- Insulates one end of a stator tooth from its coil in a 400 V motor, and guides the wire.
- Datum: stack end z = 0, outward positive; the tooth runs along x from the motor's axis.
- Tooth: 9.4 mm wide, x = 31 to 50, widening inward to a 13 mm shoe at x = 29.3. There is one every 30°. A 2.5 mm hole in the stack at x = 52.2 is free for locating.
- Slot films, 0.25 mm thick, line both flanks and the slot floor at x = 50. They stand 2 mm out of the stack and must be overlapped.
- Coil: 1.4 mm wire, x = 31.4 to 49.4, built up 7.25 mm.
- Two 1.5 mm pins stand at (51.6, ±7.3), knurled feet at z = 2, with wire wrapped on them from z = 7 to 10 and soldered.
- A ring board, 109 mm outside, rests at z = 14.
- At the stack's other end, a 96 mm plate begins at z = 13.
- Resin is poured round it later, out to a radius of 54.8 mm.
- Up to 130 °C; 72,000 a year.

At 72,000 a year, with walls, holes and a peg in one small piece, this is a moulding. PBT with 30% glass, grade V0, insulates and stands 130 °C. It melts at about 225 °C, so the pins must be soldered quickly, before their holes soften.

- **Saddle:** 10 mm wide and 4 mm high, with 2 mm rounds so the wire does not turn over a sharp edge.
- **Coil guides:** an inner cheek 1.6 mm thick and an outer wall 24 mm wide, both 7 mm high. They stand 3 mm above the saddle and guide the first two layers of wire; the wall fits inside the 30° pitch.
- **Post:** 7 mm wide and 14 mm high, it carries the board and stays outside the 96 mm plate, so one shape serves both ends.
- **Films:** rebates 2.4 mm deep lap over their 2 mm edges.
- **Fixing:** a tapered peg, 2.38 to 2.1 mm, enters the stack's hole. Blind pin holes of 1.488 mm grip the pins over 5 mm.
- **Gate:** a flat 0.5 mm below the wall's 54.2 mm radius keeps the gate mark inside the resin.

The model, in CadQuery:

```python
"""Insulator."""

import cadquery as cq
from math import acos, asin, cos, degrees, radians, sin

DRAFT_IN = 3
TEETH = 12
TOOTH_W = 9.4
TOOTH_ROOT = 50
TOOTH_NECK = 31
SHOE = (29.3, 6.5)
PEG_AT, PEG_HOLE, PEG_L = 52.2, 2.5, 3
FILM = 0.25
CUFF_ROOM = 2.4
CUFF_PLAY = 0.2
SADDLE_H, SADDLE_R, CHEEK_T, CHEEK_W, CHEEK_H = 4, 2, 1.6, 14, 7
WALL_R, WALL_W, POST_W, POST_H = 54.2, 24, 7, 14
GATE_FLAT = WALL_R - 0.5  # a flat on the wall keeps the gate's vestige inside the wall's round
PIN_AT = (51.6, 7.3)
PIN_D = 1.5
PIN_FOOT = 2
PIN_GRIP = 0.012
COIL_IN = 31.4
COIL_OUT = 49.4


def polar(radius, angle):
    return radius * cos(radians(angle)), radius * sin(radians(angle))


def turned_by(point, angle):
    c, s = polar(1, angle)
    return point[0] * c - point[1] * s, point[0] * s + point[1] * c


def slot_corners(mouth):
    """One slot about +x, from mouth to mouth, turning left."""
    half = 180 / TEETH
    flank = [turned_by(p, -half) for p in (*mouth, (TOOTH_NECK, TOOTH_W / 2), (TOOTH_ROOT, TOOTH_W / 2))]
    return [*flank, (TOOTH_ROOT / cos(radians(half)), 0), *[(x, -y) for x, y in flank[::-1]]]


SADDLE_W = TOOTH_W + 2 * FILM + 0.1
PINS = [(PIN_AT[0], side * PIN_AT[1]) for side in (1, -1)]


def cuff_rooms():
    """The two slots beside a tooth, carried on above the stack for the liners' cuffs."""
    room = (
        cq.Workplane("XY")
        .polyline(slot_corners([SHOE]))
        .close()
        .offset2D(CUFF_PLAY, "intersection")
        .extrude(CUFF_ROOM, taper=DRAFT_IN)
    )
    left, right = [room.rotate((0, 0, 0), (0, 0, 1), side * 180 / TEETH) for side in (1, -1)]
    return left.union(right)


def make_insulator():
    """The end cap of one tooth, which runs along +x; z = 0 lies on the stack, and its rebates lap over the liners' cuffs."""
    saddle = (
        cq.Workplane("XY", origin=((TOOTH_NECK + TOOTH_ROOT) / 2, 0, 0))
        .box(TOOTH_ROOT - TOOTH_NECK + 1, SADDLE_W, SADDLE_H, centered=(True, True, False))
        .edges("|X and >Z")
        .fillet(SADDLE_R)
    )
    cheek = (
        cq.Workplane("XY")
        .center(COIL_IN - CHEEK_T / 2, 0)
        .rect(CHEEK_T, CHEEK_W)
        .extrude(CHEEK_H, taper=1)
    )

    end = degrees(asin(WALL_W / 2 / WALL_R))
    flat = degrees(acos(GATE_FLAT / WALL_R))
    wall = (
        cq.Workplane("XY")
        .moveTo(COIL_OUT, -WALL_W / 2)
        .lineTo(*polar(WALL_R, -end))
        .threePointArc(polar(WALL_R, -(end + flat) / 2), polar(WALL_R, -flat))
        .lineTo(*polar(WALL_R, flat))
        .threePointArc(polar(WALL_R, (end + flat) / 2), polar(WALL_R, end))
        .lineTo(COIL_OUT, WALL_W / 2)
        .close()
        .extrude(CHEEK_H, taper=1)
    )

    outside = WALL_R - 0.8
    inside = COIL_OUT + (WALL_R - outside) / 2
    end = degrees(asin(POST_W / 2 / outside))
    post = (
        cq.Workplane("XY")
        .moveTo(inside, -POST_W / 2)
        .lineTo(*polar(outside, -end))
        .threePointArc((outside, 0), polar(outside, end))
        .lineTo(inside, POST_W / 2)
        .close()
        .extrude(POST_H, taper=1)
    )

    peg = cq.Solid.makeCone(PEG_HOLE / 2 - 0.2, PEG_HOLE / 2 - 0.06, PEG_L, pnt=cq.Vector(PEG_AT, 0, -PEG_L))
    pin_holes = (
        cq.Workplane("XY", origin=(0, 0, PIN_FOOT))
        .pushPoints(PINS)
        .circle((PIN_D - PIN_GRIP) / 2)
        .extrude(CHEEK_H)
    )
    return (
        saddle.union(cheek)
        .union(wall)
        .union(post)
        .cut(cuff_rooms())
        .union(cq.Workplane(obj=peg))
        .cut(pin_holes)
    )


result = make_insulator()
```
